Each arm of our sounding aerial ends in an open aluminium tube, 40 mm outside with a 1 mm wall. The tube's inner end is glued into a blind socket. I need an end piece for it.

Measured from the tube's end, the aerial must finish 10 mm further out, because its electrical length is set to that point. The piece is part of the aerial, so it must conduct to the tube. For launch the arm folds, and this tube then lies with its centre 64 mm from the next one, whose fitting reaches 29 mm toward it. Cords and gloved hands pass close by, and nothing may snag or cut them. Only its own weight at 15 g loads the piece. Outside temperatures run to 100 °C either way, in vacuum. Two a year.

A plain cap does this: 6061-T6, turned and bored from bar in minutes, with the tube's own expansion.

Its socket is 40.1 mm wide and 40 deep, as deep as the tube is wide, so the cap sits straight. The 0.05 mm all round is a glue line for conductive epoxy, on metal scraped bare there. A solid end of 10 mm brings the aerial to its length.

Outside it measures 50 mm, which leaves a wall of almost 5 mm and stays 10 mm clear of the folded neighbour: 64 - 29 - 25. A 5 mm bevel round the front keeps cords from catching there. The rear rim stands 5 mm proud of the tube, and with a bevel of only 0.5 mm a cord that slides outward would hook behind it. So that rim has a 4 mm bevel, and the glue is smoothed over the last 1 mm down to the tube. The cap weighs about 0.12 kg, so 15 g pulls with 18 N on some 5,000 mm² of glue, which is nothing. No screw is needed.

A 2 mm hole through the middle of the solid end vents the tube. Without it the cap would shut air in, and in vacuum that air would push with 0.1 MPa on 1,260 mm², about 126 N, or seven times the load above. The cured glue would bear it, but if the joint is warmed while the glue is soft, shut-in air can blow a channel through it.

CAD program (CadQuery, mm):

```python
"""Dipole tip. Z = 0 is the aerial's outer end; z runs back along the tube, whose end seats at z = 10."""

import cadquery as cq

BOND = 0.05
DIPOLE_D = 40
COLLAR_L = 50
COLLAR_W = 50
COLLAR_END = 10
RIM_BEVEL = 4  # leads a cord from the tube over the rear rim
VENT_D = 2  # lets the air out of the tube
EDGE = 0.5


bore = DIPOLE_D / 2 + BOND

result = (
    cq.Workplane("XZ")
    .polyline([
        (VENT_D / 2 + EDGE, 0),
        (COLLAR_W / 2 - 5, 0),
        (COLLAR_W / 2, 5),
        (COLLAR_W / 2, COLLAR_L - RIM_BEVEL),
        (COLLAR_W / 2 - RIM_BEVEL, COLLAR_L),
        (bore, COLLAR_L),
        (bore, COLLAR_END),
        (VENT_D / 2 + EDGE, COLLAR_END),
        (VENT_D / 2, COLLAR_END - EDGE),
        (VENT_D / 2, EDGE),
    ])
    .close()
    .revolve(360, (0, 0, 0), (0, 1, 0))
)
```
